When a drone's battery pack is pushed home, its XT60 plug is pushed back into the pack with about 20 N. Something must carry that to the case. Take the plug's axis on the case's end face as datum. The plug's back face is 5.2 mm out. Its two live solder cups, 4.2 mm wide, stand behind it at 3.6 mm either side. On the centreline the case's end is open from 3.5 mm above the axis to 10.4 mm below, and solid beyond. A balance socket's back face is 12.5 mm out, centred 13.7 mm below, and it needs backing too, with seven thin leads left free. The cap round all this has its floor 16.7 mm below the axis. In its roof a slot 2.3 mm wide reaches 5.3 mm up. We make 150 a year.

The plug can only be backed between its live cups, which leave 3 mm. An upright web 2 mm thick fits there with 0.5 mm to each side, and as it is plastic it also parts the two poles.

The web is 21.75 mm high, so it spans the case's opening and stands on solid wall above and below. Over that 13.9 mm span 20 N make at most 70 N mm. The web is 5.2 mm deep in the direction of the push, so the stress is about 8 MPa.

A foot 15 mm wide and 1.5 mm thick runs 12.5 mm out along the floor to the balance socket. It meets only the lower edge of the socket's flange, and the leads pass above it. I print the stay solid in ASA, standing on the end that meets the case. It needs no screw, since the cap shuts it in.

The part in FreeCAD (millimetres):

```python
"""Plug stay. The plug's axis meets the case's end face at x = 0, y = 108, z = -14.5; +y points out of the case and +z up."""

import FreeCAD as App
import Part
from FreeCAD import Vector

PACK_END = 122
PACK_PLUG_L = 8
CASE_Y = (-109, 108)
TONGUE_END = 129
PLUG_LIP = 0.8
PACK_PLUG_Y = PACK_END - PLUG_LIP
BALANCE_Z, BALANCE, BALANCE_FLANGE = -28.2, (18.2, 4.1, 7.5), (19.8, 5.7, 1)    # JST XHP-7: width, height, length
BALANCE_Y, ROOM_FLOOR = TONGUE_END - 1 - BALANCE[2], BALANCE_Z - BALANCE_FLANGE[1] / 2 - 0.2
STAY_T, STAY_TOP, STAY_FOOT = 2, -9.4, (15, 1.5)


def block(xs, ys, zs):
    return Part.makeBox(xs[1] - xs[0], ys[1] - ys[0], zs[1] - zs[0], Vector(xs[0], ys[0], zs[0]))


def wide(w):
    return -w / 2, w / 2


# Stands on the case's end and takes the mating push: its web backs the plug and parts the two poles, its foot backs the balance socket
y0, z0 = CASE_Y[1], ROOM_FLOOR + 0.1
web = block(wide(STAY_T), (y0, PACK_PLUG_Y - PACK_PLUG_L), (z0, STAY_TOP))
foot = block(wide(STAY_FOOT[0]), (y0, BALANCE_Y), (z0, z0 + STAY_FOOT[1]))

result = web.fuse(foot).removeSplitter()
Part.show(result)
```
